A gantry's steel cross beam, 120 mm high, stands on a flat steel foot at each end, and the corner behind it needs stiffening. The foot's top reaches 87 mm behind the beam's rear face. Along the beam, 18 mm are free from the foot's inner edge to a plate that holds the drive nut. The bridge weighs about 77 kg and speeds up or brakes at 20 m/s², so each end feels about 0.8 kN, 60 mm above the foot. There is one at each end, 600 a year, and both are painted with the beam.

Two flat faces meet at a right angle and must not fold, so a triangular plate welded into the corner is enough. I cut it by laser from 10 mm S235, the steel of the beam and foot.

It runs 78 mm along the foot and 105 mm up the beam. That stays 9 mm short of the foot's end and 15 mm short of the beam's top, which leaves room for the weld to run round and keeps off the tube's rounded corner. Both tips are cut 12 mm blunt, so they don't burn away in welding.

The load is 0.8 kN x 60 mm = 48 N m. On the 10 x 78 mm root the section modulus is 10 140 mm³, which gives 5 MPa. The plate is there for stiffness. Its 10 mm fit the 18 mm strip and leave room for a weld beside it.

CAD program (CadQuery, mm):

```python
"""Gusset."""

import cadquery as cq

GUSSET_T = 10

gusset = (
    cq.Workplane("YZ")
    .polyline([(0, 0), (78, 0), (78, 12), (12, 105), (0, 105)])
    .close()
    .extrude(GUSSET_T)
    .edges("|X and (not <Y) and (not <Z)")
    .fillet(3)
)

result = gusset
```
